Two ball bearings carry a rover's wheel hub, and this piece keeps their inner rings apart. The second bearing is pressed onto the hub against it.

- Bearings: 12 x 21 x 5 mm, at a pitch of 9.5 mm.
- Hub journal: 12.01 mm across.
- Inner rings: 14.9 mm outside diameter, with a 0.3 mm chamfer at the bore. The outer rings begin at 15.3 mm and stand still.
- The piece turns with the hub. It passes the press force from ring to ring and must touch nothing that stands still.
- It has to slide on by hand.
- Six a year; warm, and shut off from the sand.

The length follows from the pitch: 9.5 - 5 = 4.5 mm. It is the one size that matters, because it sets where the second bearing stops. The sleeve is therefore turned from 6061 bar and faced to length in a collet, which keeps its ends parallel.

The bore is 12.1 mm, so it slides over the 12.01 mm journal without a press.

The outside is 14.5 mm. That lies 0.2 mm inside the edge of the inner rings and 0.4 mm from the outer ones, so the sleeve cannot rub even if it sits to one side. A wall of 1.2 mm remains, and most of it bears on the rings' flat faces beyond their chamfers. The press force goes straight through it and past the balls.

The part in OpenSCAD (millimetres):

```openscad
// Bearing sleeve. Spaces the two inner rings, and is the stop that the inboard one is pressed against.

$fn = 96;

BEARING_ID = 12;
BEARING_W = 5;
BEARING_PITCH = 9.5;
SLEEVE_D = 14.5;
SLEEVE_PLAY = 0.1;
SLEEVE_L = BEARING_PITCH - BEARING_W;
outside = SLEEVE_D;
inside = BEARING_ID + SLEEVE_PLAY;
height = SLEEVE_L;
eps = 0.01;

module ring() {
    difference() {
        cylinder(d = outside, h = height);
        translate([0, 0, -eps])
            cylinder(d = inside, h = height + 2 * eps);
    }
}

ring();
```
